Job: the elbow of a small robot arm. It swings on the upper arm and carries the turning forearm. Origin: the elbow axis in the arm's middle plane, x along the forearm, y left, z up, in mm.

- The upper arm's outer faces are at y = ±17. On each an M3 pivot screw holds a 0.5 shim and a flanged bearing, 10 outside and 4 wide, with its flange (1 thick) outermost.
- Forearm shaft along x at z = 16, in a flanged bearing 10 outside and 3 wide. Its flange seats on a face at x = 22 and looks backward.
- A servo plate 36.8 wide slides in from behind. It is held by M3 screws at x = −22.5, z = 7.5 and 17, on both sides.
- A push link acts on an M3 pin at (−33.5, 3), left side only, with up to 64 N in the plane y = 25.4.
- The forearm bends the shaft's bearing with 0.7 N m.
- 1,500 a year.

Three bearings and a servo plate have to share one frame, so I make it a single U of 2 mm aluminium 5052-H32: two cheeks and a front wall. It is laser-cut and bent over a mandrel. The bearing seats are reamed after bending, because otherwise any error of the bends would put the two elbow bearings out of line.

The pivots fix the width. Shim and bearing bring each cheek's outer face to 17 + 0.5 + 4 − 1 = 20.5 mm. The inner faces are then 37 mm apart, and the servo plate slides in with 0.1 mm a side. The front wall runs from x = 22 to 24 and holds the shaft's bearing against its flange.

Only the left cheek has a lug for the link. The link pushes 5.9 mm outside the cheek's middle, so it bends the lug with 64 × 5.9 = 378 N mm. Through the pin's hole 5.8 mm of metal is left: 378 / 3.87 = 98 MPa, about half of this alloy's yield.

The model, in build123d:

```python
"""Elbow head. From the elbow's axis, with the forearm along x."""

import math
from build123d import *

T = 2  # all plates
BEND_R = 2
BEND = BEND_R + T
M3_CLOSE = 3.2
M3_CLEAR = 3.4
LEAD_IN = 0.3
SERVO_EAR_T = 2.5
HORN_FACE = 19.5
BEARINGS = {"F693": (3, 8, 4, 9.5, 0.9), "F623": (3, 10, 4, 11.5, 1), "MF106": (6, 10, 3, 11.2, 0.6), "F694": (4, 11, 4, 12.5, 1)}
SEAT = {kind: size[1] - (0.01 if kind == "MF106" else 0.02) for kind, size in BEARINGS.items()}
SHIM = 0.5
TURRET_W = 60
ARM_Y = TURRET_W / 2 + SERVO_EAR_T - HORN_FACE + T  # inner faces of the upper arm's plates
ROD_PIN = (-33.5, 3)
HEAD_Y = ARM_Y + T + SHIM + 3  # outer faces of the elbow head
HEAD_FRONT = 24
TUBE_Z = 16
HEAD_SCREWS = [(-22.5, 7.5), (-22.5, 17)]


def polar(radius, angle, centre=(0, 0)):
    return (centre[0] + radius * math.cos(math.radians(angle)), centre[1] + radius * math.sin(math.radians(angle)))


def heading(a, b):
    return math.degrees(math.atan2(b[1] - a[1], b[0] - a[0]))


def outline(corners, plane=Plane.XY):
    """A face through corners (x, y) or (x, y, radius)."""
    with BuildSketch(plane) as face:
        with BuildLine():
            FilletPolyline(*[c[:2] for c in corners], radius=[c[2] if len(c) > 2 else 0 for c in corners], close=True)
        make_face()
    return face.sketch if face.sketch.faces()[0].normal_at().dot(plane.z_dir) > 0 else Sketch([-face.sketch.faces()[0]])


def holes(d, *centres):
    with Locations(*centres):
        Circle(d / 2, mode=Mode.SUBTRACT)


def slot(a, b, width):
    with Locations(((a[0] + b[0]) / 2, (a[1] + b[1]) / 2)):
        SlotCenterToCenter(math.dist(a, b), width, rotation=heading(a, b), mode=Mode.SUBTRACT)


def window(centre, length, width, radius=1, angle=0):
    with Locations(centre):
        RectangleRounded(length, width, radius, rotation=angle, mode=Mode.SUBTRACT)


def lead_in(d, *mouths, edge=LEAD_IN):
    """Chamfers a bore; a mouth is its centre and the way out."""
    with Locations(*[Plane(centre, z_dir=way) for centre, way in mouths]):
        Cone(d / 2, d / 2 + edge, edge, align=DOWN, mode=Mode.SUBTRACT)


def bend(start, first, second):
    """The section of a square bend whose axis begins at start; it runs along first x second."""
    with BuildSketch(Plane(start, x_dir=first, z_dir=Vector(first).cross(Vector(second)))) as section:
        Circle(BEND)
        Circle(BEND_R, mode=Mode.SUBTRACT)
        Rectangle(BEND, BEND, align=(Align.MIN, Align.MIN), mode=Mode.INTERSECT)
    return section.sketch


def upright(y):
    """Sketch plane in x and z, for a plate that reaches from y to y - T."""
    return Plane.XZ.offset(-y)


X = Vector(1, 0, 0)
Y = Vector(0, 1, 0)
DOWN = (Align.CENTER, Align.CENTER, Align.MAX)

root, low, high = HEAD_FRONT - BEND, TUBE_Z - 11, TUBE_Z + 11.5
with BuildPart() as head:
    for y in (HEAD_Y, T - HEAD_Y):
        with BuildSketch(upright(y)):
            add(outline([(root, high), (13, high, 6), (6.5, 33.5, 5), (-19.5, 33.5, 2), (-22.5, 28, 1), (-32, 28, 3), (-32, 9, 4), (-26, 2, 3), (-19, -1, 3), (-15, -7, 3),
                         polar(10, -135), polar(10, -38), (16.5, low, 2), (root, low)]))
            Circle(10)
            if y > 0:  # lug for the link
                with Locations(ROD_PIN):
                    Circle(4.5)
                add(outline([polar(4.5, 180, ROD_PIN), polar(4.5, -90, ROD_PIN), (-18, -2.5), (-24, 12), (-32, 12)]))
                holes(M3_CLOSE, ROD_PIN)
            holes(SEAT["F623"], (0, 0))
            holes(8.5, (13.5, 16.5))
            holes(6.5, (3, 12))
            holes(5.5, (-7, 9.5))
            holes(M3_CLEAR, *HEAD_SCREWS, (-15, 9.5), (-15, 0), (-28, 24))
            slot((-28.3, 12), (-28.3, 17.5), 3)
            window((-8, 22), 16, 7, 0.8)
        extrude(amount=T)
    extrude(bend((root, HEAD_Y - BEND, low), X, Y), amount=high - low)
    extrude(bend((root, BEND - HEAD_Y, low), -Y, X), amount=high - low)
    with BuildSketch(Plane.YZ.offset(HEAD_FRONT - T)):
        with Locations((0, (low + high) / 2)):
            Rectangle(2 * (HEAD_Y - BEND), high - low)
        holes(SEAT["MF106"], (0, TUBE_Z))
    extrude(amount=T)
    lead_in(SEAT["F623"], (HEAD_Y * Y, Y), (-HEAD_Y * Y, -Y))
    lead_in(SEAT["MF106"], ((HEAD_FRONT - T, 0, TUBE_Z), -X))

result = head.part
```
